A small coreless motor drives the gear train of a model-car servo through this pinion.

- Shaft: 1.5 mm across with a flat 0.15 mm deep. The pinion must not slip or creep off.
- It drives a 47-tooth steel wheel: module 0.3, 20° pressure angle, profile shift -0.4, face 1 mm, centre distance 8.55 mm. The reduction is 4.7:1.
- The wheel is lowered into mesh along the axis, from the shaft's free end.
- 18 mN m at stall, 21,000 rpm free, frequent reversing, greased.
- It turns in a round pocket 4.1 mm across, open toward the wheel, with 2.5 mm of length.
- 20,000 a year.

4.7:1 against 47 teeth means 10 teeth. So few would be undercut, so the profile is shifted outward by 0.4 module. That nearly removes the undercut, matches the wheel's shift and keeps the 8.55 mm centre distance. The tip circle is 3.84 mm, which clears the pocket.

The load is 18 / 1.5 = 12 N at the teeth, low enough for brass C360, which turns and hobs easily. The bore copies the flatted shaft 0.02 mm under size: the press holds the pinion in place and the flat takes the torque. About 0.5 mm of metal remains between bore and tooth root.

It is 1.8 mm long for a 1 mm wheel, so small errors in height don't cost face width. At the free end the tips are bevelled over 0.3 mm to lead the wheel into mesh.

The part in FreeCAD (millimetres):

```python
"""Motor pinion."""

import math
import FreeCAD as App
import Part
from FreeCAD import Vector


class Gear:
    def __init__(self, module, teeth, shift, backlash):
        self.module = module
        self.teeth = teeth
        self.shift = shift
        self.backlash = backlash


LEAD_IN = 0.3
PLAY = 0.1
PRESSURE_ANGLE, SHIFT, ROOT_ROUND = 20, 0.4, 0.38
MOTOR_PINION = Gear(0.3, 10, SHIFT, 0.01)
MOTOR_PINION_W = 1.8
PRESS = 0.02
MOTOR_SHAFT_D = 1.5
MOTOR_SHAFT_FLAT = 0.15
ORIGIN, Z_AXIS = Vector(0, 0, 0), Vector(0, 0, 1)


def tip_d(gear):
    return gear.module * (gear.teeth + 2 + 2 * gear.shift)


def root_d(gear):
    return gear.module * (gear.teeth - 2.5 + 2 * gear.shift)


def polar(radius, degrees):
    return Vector(radius * math.cos(math.radians(degrees)), radius * math.sin(math.radians(degrees)), 0)


def half_tooth(gear, radius):
    """Half the angle that an involute tooth takes up at that radius."""
    alpha, pitch_r = math.radians(PRESSURE_ANGLE), gear.module * gear.teeth / 2
    there = math.acos(min(1, pitch_r * math.cos(alpha) / radius))
    thickness = gear.module * (math.pi / 2 + 2 * gear.shift * math.tan(alpha)) - gear.backlash
    return math.degrees(thickness / 2 / pitch_r + math.tan(alpha) - alpha - math.tan(there) + there)


def arc(points):
    return Part.Arc(*points).toShape()


def root_round(start, end):
    """An arc that leaves the root circle tangentially at start and runs to end."""
    outward, chord = start / start.Length, end - start
    radius = chord.dot(chord) / (2 * chord.dot(outward))
    center = start + outward * radius
    to_middle = (start + end) * 0.5 - center
    return arc([start, center + to_middle * (radius / to_middle.Length), end])


def tooth_outline(gear):
    """Spur teeth with one tooth on +X."""
    tip_r, root_r = tip_d(gear) / 2, root_d(gear) / 2
    base_r = gear.module * gear.teeth / 2 * math.cos(math.radians(PRESSURE_ANGLE))
    foot_r, pitch = max(base_r, root_r + 1.5 * ROOT_ROUND * gear.module), 360 / gear.teeth
    flank = [(r, half_tooth(gear, r)) for r in (foot_r, 0.55 * foot_r + 0.45 * tip_r, tip_r)]
    root = flank[0][1] + math.degrees(max(ROOT_ROUND * gear.module, 0.7 * (foot_r - root_r)) / root_r)
    tooth = [
        root_round(polar(root_r, -root), polar(foot_r, -flank[0][1])),
        arc([polar(r, -half) for r, half in flank]),
        arc([polar(tip_r, side * flank[2][1]) for side in (-1, 0, 1)]),
        arc([polar(r, half) for r, half in reversed(flank)]),
        root_round(polar(root_r, root), polar(foot_r, flank[0][1])),
        arc([polar(root_r, root), polar(root_r, pitch / 2), polar(root_r, pitch - root)]),
    ]
    edges = [edge.rotated(ORIGIN, Z_AXIS, k * pitch) for k in range(gear.teeth) for edge in tooth]
    return Part.Face(Part.Wire(edges))


def half_section(points):
    """A turned profile of (radius, z) points, to revolve about Z."""
    corners = [Vector(r, 0, z) for r, z in points]
    return Part.Face(Part.makePolygon(corners + corners[:1]))


def flatted_shaft(length, smaller=0):
    radius = (MOTOR_SHAFT_D - smaller) / 2
    shaft = Part.makeCylinder(radius, length)
    flat = Part.makeBox(MOTOR_SHAFT_D, MOTOR_SHAFT_D, length,
                        Vector(radius - MOTOR_SHAFT_FLAT, -MOTOR_SHAFT_D / 2, 0))
    return shaft.cut(flat)


part = tooth_outline(MOTOR_PINION).extrude(Vector(0, 0, MOTOR_PINION_W))

tip_r, lead = tip_d(MOTOR_PINION) / 2, MOTOR_PINION_W - LEAD_IN
lead_in = half_section([(tip_r - LEAD_IN, MOTOR_PINION_W), (tip_r + PLAY, lead - PLAY), (tip_r + PLAY, MOTOR_PINION_W)])
# start the turn in a tooth gap, so that the seam splits no tooth
lead_in = lead_in.rotated(ORIGIN, Z_AXIS, 180 / MOTOR_PINION.teeth).revolve(ORIGIN, Z_AXIS, 360)
part = part.cut(lead_in)  # leads the 47-tooth wheel into mesh

part = part.cut(flatted_shaft(MOTOR_PINION_W, PRESS))

result = part
Part.show(result)
```
